Steaks are seared directly over a wood fire, on a loose grate that the cook lifts out with tongs. That grate is the job here; allow for 5 kg of meat.

It lies on two upright bars, each 8 mm thick, that cross the firebox 170 mm apart between centres. Each bar has a level seat 238 mm long, centred. At both ends of the seat the bar rises 8 mm, and these horns must stop the grate from being pushed off in any direction. The grate may be up to 255 mm long across the bars, since a griddle lies next to it, and has to pass through a hatch 275 mm wide.

Flames reach the underside, and fat drips through. It must survive scraping with a steel tool. We make 40 a year.

I cut the grate from 8 mm S235 plate. Laser cutting does everything in one step, and there are no welds to crack in the heat. It is left uncoated but for burnt-in cooking oil.

The plate is 250 mm square. Nine slots, 14 mm wide and 210 mm long, leave bars 11 mm wide: enough opening for flame, and enough steel to mark the meat. If all 5 kg sat on one bar it would see 50 × 210/4 over 117 mm³, about 22 MPa.

To hold it, four notches 14 mm wide and 8 mm deep fit round the horns. Between opposite notches the plate measures 234 mm, so it has 2 mm of play at each end of the 238 mm seat, and 3 mm on either side of each bar. It drops in easily when hot and can't slide off either way.

The part in CadQuery (millimetres):

```python
"""Grill grate."""

import cadquery as cq

PLATE = 8
GRILL = (250, 250)
BEARER_PITCH = 170
NOTCH_W, NOTCH_DEPTH = 14, 8  # the bearers' horns stand in these, so that a plate can't be pushed off

size = GRILL
thickness = PLATE
slot = 14
pitch = 25
rows = 1
bearer_pitch = BEARER_PITCH

border, bridge = 20, 14
row = (size[1] - 2 * border + bridge) / rows

plate = (
    cq.Workplane("XY")
    .box(*size, thickness, centered=(True, True, False))
    .edges("|Z")
    .fillet(8)
    .faces(">Z")
    .workplane(origin=(0, 0, 0))
    .rarray(pitch, row, (size[0] - 2 * border) // pitch + 1, rows)
    .slot2D(row - bridge, slot, 90)
    .cutThruAll()
)

notches = (
    cq.Workplane("XY")
    .rarray(bearer_pitch, size[1], 2, 2)
    .rect(NOTCH_W, 2 * NOTCH_DEPTH)
    .extrude(thickness)
)

result = plate.cut(notches)
```
